It carries a small servo's torque from the last pinion to the arm and turns the position sensor; heights start at its underside, which runs 0.15 mm above another gear. The sensor's 1.2 mm shaft ends at 4.85, with a flat 0.35 mm off axis over its last 1.5 mm; seven teeth (module 0.386, 25 degrees, shift +0.2), reaching up to 4 at 5.6 mm centres, drive it with 21 N; a 4.26 mm bearing bore spans 4.15 to 5.65, and beside it two stop ribs, 223 degrees apart between facing sides with that gap centred opposite the pinion, fill radii 2.9 to 5.0 from 4.2 up to a ceiling at 4.85 and must allow 190 degrees of swing. The arm's 20-tooth, 3.9 mm spline socket spans 6.85 to 9.35, its 1.6 mm thread-forming screw reaches down to 6.15, and 100,000 a year must bear 0.09 N m and a 30 N push in damp air.

One acetal moulding combines wheel, stop lug, journal and spline, so no joint between them can slip. The 22 teeth have a 4 mm face, giving about 21 / (4 x 0.386 x 0.3) = 45 MPa at the root; acetal yields near 65, damp or dry.

The lug fills two tooth gaps on the side that never meets the pinion. It spans 32.7 degrees, which turns the 223 between ribs into 190 of swing, and rises to 4.7, overlapping the ribs by 0.5 mm.

A 4.2 mm journal runs with 0.06 play. The bore copies the shaft's flat with 0.02 mm of press, and a ramp turns the shaft into line over the last 40 degrees or so. The sensor needs no finer setting, but before the gear goes on, lug away from the pinion, the shaft's flat must be turned toward the pinion: more than 54 degrees out, the shaft's round side meets the ramp and the gear stops short. Its floor stands on the shaft's end and takes the push: 30 / 0.60 mm2 = 50 MPa. A ring recess 2.4 mm deep keeps the thick hub from sinking as it cools. The screw's pilot is 1.28 mm.

CAD program (FreeCAD, mm):

```python
"""Output gear. Last wheel, stop lug, journal and spline in one; z = 0 is the wheel's underside."""

import FreeCAD as App
import Part
from FreeCAD import Vector
from math import atan, cos, pi, radians, sin, sqrt, tan

CASE_H = 20
WALL = 0.8
INNER_R = 0.25
LEAD_IN, BREAK = 0.3, 0.15                  # where one piece enters another, and on other edges
SCREW_ROOM = 0.5
DECK_TOP = 9.5
PAD_H = 0.2
PIN_Y = -5.6                                # axis of the pinion that drives this wheel
TEETH = [(9, 48), (10, 44), (9, 27), (7, 22)]  # pinion and wheel, from the motor on
MOTOR_MODULE = 0.18
MODULES = [MOTOR_MODULE] + [2 * -PIN_Y / sum(pair) for pair in TEETH[1:]]
BACKLASH, TIP_CLEARANCE, CENTRE_TOLERANCE = 0.03, 0.05, 0.03
PRESSURE_ANGLES = [20, 25, 25, 25]
SHIFTS = [0.5, 0.35, 0.4, 0.2]              # of the pinion, in modules; the wheel has the opposite
ADDENDA = [(0.85, 1.2), (0.9, 1.1), (0.9, 1.05), (0.95, 0.9)]  # pinion and wheel, in modules
WHEEL_T = [0.6, 1.1, 1.9, 4]                # face widths
WHEEL_GAP, END_FLOAT = 0.35, 0.15           # between two wheels, and over the hubs of the second and third gears
WHEEL_Z = [DECK_TOP + PAD_H + sum(WHEEL_T[:k]) + k * WHEEL_GAP for k in range(4)]
DIMPLE_DEPTH = 0.15
SHAFT_D = 1.2
KEY_PRESS, PILOT_PLAY = 0.02, 0.01          # of the output gear on the shaft's flatted end, and on the round under it
JOURNAL_D = 4.2
SHOULDER_GAP = 0.2
LUG_R = (3.1, 4.7)
LUG_ANGLE = 2 * 360 / TEETH[3][1]
RECESS_R, RECESS_DEPTH, RELIEF_R = (1.7, 2.7), 2.4, 3.55  # the gates lie in a shallow relief round the recess
SPLINE_D = 3.9
SPLINE_ROOT_D = 3.5
SPLINE_TEETH = 20
SPLINE_L = 2.5
HORN_Z = 21.2
HORN_H = 4
WELL_DEPTH = 0.7
HORN_SCREW_L = 4
HORN_CLEAR_D = 1.8
HORN_PILOT_D = 1.28
HORN_SCREW_Z = HORN_Z + HORN_H - WELL_DEPTH
POT_SHAFT_TOP, FLAT_L, FLAT_RAMP, FLAT_Y = 19.2, 1.5, 0.45, 0.35

Z_AXIS = Vector(0, 0, 1)


def polar(r, angle, z):
    return Vector(r * cos(angle), r * sin(angle), z)


def polygon(points):
    return Part.Face(Part.makePolygon(points + points[:1]))


def curve_through(points):
    curve = Part.BSplineCurve()
    curve.interpolate(points)
    return curve


def sector(radii, middle, angle, z):
    """Part of a ring round the output axis."""
    inner, outer = ([polar(r, radians(middle + a), z) for a in (-angle / 2, 0, angle / 2)] for r in radii)
    outline = [
        Part.Arc(*inner),
        Part.LineSegment(inner[2], outer[2]),
        Part.Arc(*outer[::-1]),
        Part.LineSegment(outer[0], inner[0]),
    ]
    return Part.Face(Part.Wire([c.toShape() for c in outline]))


def involute(stage, pinion, z):
    """The pinion or the wheel of a stage, with a tooth on +x. The flank ends where the mate's tip leaves it, in a full-round root."""
    m, alpha, own = MODULES[stage], radians(PRESSURE_ANGLES[stage]), 0 if pinion else 1
    shifts, centres, teeth = (SHIFTS[stage], -SHIFTS[stage]), m * sum(TEETH[stage]) / 2, TEETH[stage][own]
    base_r, mate_base_r = (m * TEETH[stage][k] / 2 * cos(alpha) for k in (own, 1 - own))
    tip_r, mate_tip_r = (m * (TEETH[stage][k] / 2 + shifts[k] + ADDENDA[stage][k]) for k in (own, 1 - own))
    half = (pi / 2 + 2 * shifts[own] * tan(alpha) - BACKLASH / m / 2) / teeth + tan(alpha) - alpha
    action = sqrt((centres - CENTRE_TOLERANCE) ** 2 - (base_r + mate_base_r) ** 2)
    first, last = max(action - sqrt(mate_tip_r ** 2 - mate_base_r ** 2), 0) / base_r, sqrt(tip_r ** 2 - base_r ** 2) / base_r
    rolls = [first + (last - first) * (k / 5) ** 0.7 for k in range(6)]
    flank = [(base_r / cos(atan(t)), half - t + atan(t)) for t in rolls]
    step = 2 * pi / teeth
    slope = step / 2 - half + first
    root_r = min(base_r * (1 / cos(slope) - tan(slope) + first), centres - mate_tip_r - TIP_CLEARANCE)

    outline = []
    for middle in (k * step for k in range(teeth)):
        rising = [polar(r, middle - a, z) for r, a in flank]
        falling = [polar(r, middle + a, z) for r, a in flank[::-1]]
        following = polar(flank[0][0], middle + step - flank[0][1], z)
        outline += [
            curve_through(rising),
            Part.Arc(rising[-1], polar(tip_r, middle, z), falling[0]),
            curve_through(falling),
            Part.Arc(falling[-1], polar(root_r, middle + step / 2, z), following),
        ]
    return Part.Face(Part.Wire([c.toShape() for c in outline]))


def serration(press, z):
    """The output spline, less its press."""
    tip, root, step = (SPLINE_D - press) / 2, (SPLINE_ROOT_D - press) / 2, 2 * pi / SPLINE_TEETH
    tooth = [(root, -0.38), (tip, -0.12), (tip, 0.12), (root, 0.38)]
    return polygon([polar(r, (k + f) * step, z) for k in range(SPLINE_TEETH) for r, f in tooth])


def keyed_end(press, play, z, top):
    """The potentiometer's shaft from z to top: round, with its play, then a ramp that turns it into line, then the flat, less its press."""
    key, flat, round_r = top - FLAT_L, FLAT_Y - press / 2, (SHAFT_D + play) / 2
    end = Part.makeCylinder((SHAFT_D - press) / 2, FLAT_L, Vector(0, 0, key))
    end = end.makeChamfer(BREAK, edges_at(end, top))
    end = end.fuse(Part.makeCylinder(round_r, key - z, Vector(0, 0, z)))
    # The ramp runs on past the round, to twice its length
    outside = -flat - 2 * (round_r - flat)
    beside_flat = polygon([
        Vector(-SHAFT_D, -flat, top),
        Vector(-SHAFT_D, outside, top),
        Vector(-SHAFT_D, outside, key - 2 * FLAT_RAMP),
        Vector(-SHAFT_D, -flat, key),
    ])
    return end.cut(beside_flat.extrude(Vector(2 * SHAFT_D, 0, 0)))


def edges_at(part, z):
    return [e for e in part.Edges if abs(e.BoundBox.ZMin - z) < 1e-4 and abs(e.BoundBox.ZMax - z) < 1e-4]


face, shoulder = WHEEL_T[3], HORN_Z - SHOULDER_GAP - WHEEL_Z[3]
lug, top = CASE_H - WALL - END_FLOAT - WHEEL_Z[3], HORN_Z + SPLINE_L - WHEEL_Z[3]

# Wheel and journal
wheel = involute(3, False, 0).rotated(Vector(), Z_AXIS, 90).extrude(Vector(0, 0, face))
journal = Part.makeCylinder(JOURNAL_D / 2, shoulder - LEAD_IN - face, Vector(0, 0, face))
journal_end = Part.makeCone(JOURNAL_D / 2, JOURNAL_D / 2 - (JOURNAL_D - SPLINE_D) / 3, LEAD_IN, Vector(0, 0, shoulder - LEAD_IN))
gear = wheel.fuse(journal.fuse(journal_end)).removeSplitter()
gear = gear.makeFillet(BREAK, [max(edges_at(gear, face), key=lambda e: e.Length)])

# Stop lug
gear = gear.fuse(sector(LUG_R, 90, LUG_ANGLE, 0).extrude(Vector(0, 0, lug))).removeSplitter()

# Recess and relief in the underside
recess = Part.makeCylinder(RELIEF_R, DIMPLE_DEPTH).fuse(Part.makeCylinder(RECESS_R[1], RECESS_DEPTH))
recess = recess.cut(Part.makeCylinder(RECESS_R[0], RECESS_DEPTH))
gear = gear.cut(recess)
gear = gear.makeFillet(1.6 * INNER_R, edges_at(gear, RECESS_DEPTH))

# Spline, with its end bevelled
spline = serration(0, shoulder).extrude(Vector(0, 0, top - shoulder))
bevel = polygon([
    Vector(SPLINE_ROOT_D / 2 - BREAK, 0, top),
    Vector(JOURNAL_D / 2, 0, top - (JOURNAL_D - SPLINE_ROOT_D) / 2 - BREAK),
    Vector(JOURNAL_D / 2, 0, top),
])
spline = spline.cut(bevel.revolve(Vector(), Z_AXIS, 360))
gear = gear.fuse(spline).removeSplitter()

# Keyed bore, whose floor stands on the end of the potentiometer's shaft, and the horn screw's pilot
gear = gear.cut(keyed_end(KEY_PRESS, PILOT_PLAY, 0, POT_SHAFT_TOP - WHEEL_Z[3]))
gear = gear.makeChamfer(LEAD_IN, [e for e in edges_at(gear, 0) if e.Vertexes[0].Point.Length < SHAFT_D])
pilot_depth = HORN_SCREW_L + SCREW_ROOM - (HORN_SCREW_Z - HORN_Z - SPLINE_L)
gear = gear.cut(Part.makeCylinder(HORN_PILOT_D / 2, pilot_depth, Vector(0, 0, top), -Z_AXIS))
gear = gear.cut(Part.makeCone(HORN_CLEAR_D / 2, 0, HORN_CLEAR_D / 2 / tan(radians(82 / 2)), Vector(0, 0, top), -Z_AXIS))

result = gear
Part.show(result)
```
